Inside a drone's hull a flat frame ties the feet of six arm brackets to the landing gear and carries 10.3 kg of batteries. From the craft's centre, x forward, the bracket posts stand at (127, ±73.3), (0, ±100) and (-107, ±61.8), on arms at 30°, 90° and 150° to either side. Each has a 6 mm pilot and two M4 screws, 11 mm either side of it, square to its arm. Eight M4 gear bolts come up from below at x = 72 and -88, y = ±22 and ±46; two M4 screws of a bulkhead come down at (131, ±42). Battery straps, 25 mm wide, pass round both sides at x = -42 and 44. A hard landing on one skid puts 271 N m into each row of gear bolts. 150 are needed a year, and they must be light.

All interfaces lie in one plane, so a laser-cut plate does the job; the screw holes are tapped in it and no loose nuts are needed inside the hull. It is 6 mm thick, which gives an M4 one and a half diameters of thread.

Metal stays only where a load runs. A bar 30 mm wide lies over each row of gear bolts, side rails 18 mm wide join the bars, and a 9 mm tie links the two side posts. Another 9 mm tie joins the front posts. Three windows with 10 mm corners save mass and let the straps pass round the rails. Rounded ears, 12 mm wide, reach out under the bracket feet. The pilot holes are 6.3 mm, so brackets locate without forcing.

The landing on one skid decides the widths and the alloy. The rails, 164 mm apart between centres, take the 271 N m as 1652 N each; at the outer gear bolts, 36 mm further in, that bends the bar with 59.5 N m. Less its 4 mm hole, the bar has a section modulus of 156 mm³, so I estimate up to 380 MPa there, still to be tested. Each rail hands its force on to the front and side posts; next to the front bar, 64 mm from the side post, that bends it with 46 N m, or about 420 MPa over its 108 mm³. 6061-T6 would yield at about 275 MPa; 7075-T6 holds to about 480 MPa and bears both. Bars 16 mm wide and rails 12 mm wide would save 100 g, but they would see about 860 and 610 MPa and stay bent. The bars reach further forward of their bolts than aft, which leaves the straps their room.

CAD program (build123d, mm):

```python
"""Floor frame: x and y from the craft's centre, x forward; its top face is z = 0."""

import math
from build123d import *

ARMS = (30, 90, 150, 210, 270, 330)  # degrees from forward, anticlockwise seen from above
SIDES = (1, -1)
GEAR_X = -8
LEG_X = 80
LEG_BOLTS = (22, 46)
BAY_X = 10
PACK = (208, 90, 70)
FRAME_Z, FRAME_T, FRAME_HALF_W, FRAME_RAIL, TIE_W, EAR_W = 357, 6, 91, 18, 9, 12
BAR_AFT, BAR_FORE = 8, 22  # how far a bar reaches behind and ahead of its gear bolts; the straps pass close by
SIDE_POST = 100
POST_GAP = 13
POST_PILOT_HOLE = 6.3
FOOT_SCREW = 11
BULK_SCREW = (131, 42)
BULK_FOOT_W = 20
FRAME_TOP = FRAME_Z + FRAME_T
LEG_TOPS = [GEAR_X + way * LEG_X for way in SIDES]


def polar(radius, angle):
    return radius * math.cos(math.radians(angle)), radius * math.sin(math.radians(angle))


def both_sides(half):
    return half + [(x, -y) for x, y in reversed(half) if y]


def leg_bolt_places():
    return [(x, side * y) for x in LEG_TOPS for side in SIDES for y in LEG_BOLTS]


def post_radius(angle):
    way = round(math.cos(math.radians(angle)), 6)
    return (BAY_X + math.copysign(PACK[0] / 2 + POST_GAP, way)) / way if way else SIDE_POST


def post_place(angle):
    """Under an arm bracket's post, x along the arm; its height counts from the ground, not from this part's top face."""
    return Rot(0, 0, angle) * Pos(post_radius(angle), 0, FRAME_TOP)


def post_at(angle):
    return polar(post_radius(angle), angle)


def foot_screw_places():
    return [tuple((post_place(angle) * Pos(0, side * FOOT_SCREW)).position)[:2] for angle in ARMS for side in SIDES]


def bulkhead_screw_places():
    return [(BULK_SCREW[0], side * BULK_SCREW[1]) for side in SIDES]


def floor_outline():
    """Two side rails, a bar over each row of gear bolts, a tie between the front feet and one between the side feet, and an ear for each foot of brackets and bulkhead."""
    (front_x, front_y), (rear_x, rear_y), inner = post_at(ARMS[0]), post_at(ARMS[2]), FRAME_HALF_W - FRAME_RAIL
    nose, tail, (front_bar, rear_bar) = front_x + TIE_W / 2, LEG_TOPS[1] - BAR_AFT, LEG_TOPS
    windows = [(front_bar + BAR_FORE, nose - TIE_W - 6, inner - 8), (TIE_W / 2, front_bar - BAR_AFT, inner), (rear_bar + BAR_FORE, -TIE_W / 2, inner)]
    with BuildSketch() as outline:
        Polygon(*both_sides([
            (nose - 6, front_y - 24), (nose, front_y - 12), (front_x - 8, FRAME_HALF_W - 3), (front_x - 20, FRAME_HALF_W), (FOOT_SCREW + 15, FRAME_HALF_W), (FOOT_SCREW, SIDE_POST),
            (-FOOT_SCREW, SIDE_POST), (-FOOT_SCREW - 15, FRAME_HALF_W), (rear_bar + 6, FRAME_HALF_W), (rear_x, rear_y + 8), (rear_x - 4, rear_y - 12), (tail, rear_y - 28),
        ]), align=None)
        with Locations(*[Pos(*post_at(angle)) * Rot(0, 0, angle + 90) for angle in ARMS]):
            SlotCenterToCenter(2 * FOOT_SCREW, EAR_W)
        with Locations(*[(x - EAR_W / 2, y) for x, y in bulkhead_screw_places()]):
            RectangleRounded(2 * EAR_W, BULK_FOOT_W - 4, 4)
        for start, end, half in windows:
            with Locations(((start + end) / 2, 0)):
                RectangleRounded(end - start, 2 * half, 10, mode=Mode.SUBTRACT)
    return outline.sketch


with BuildPart() as frame:
    extrude(floor_outline(), amount=FRAME_T, dir=(0, 0, -1))
    with Locations(*[post_at(angle) for angle in ARMS]):
        Hole(POST_PILOT_HOLE / 2)
    with Locations(*leg_bolt_places(), *foot_screw_places(), *bulkhead_screw_places()):
        Hole(2)

result = frame.part
```
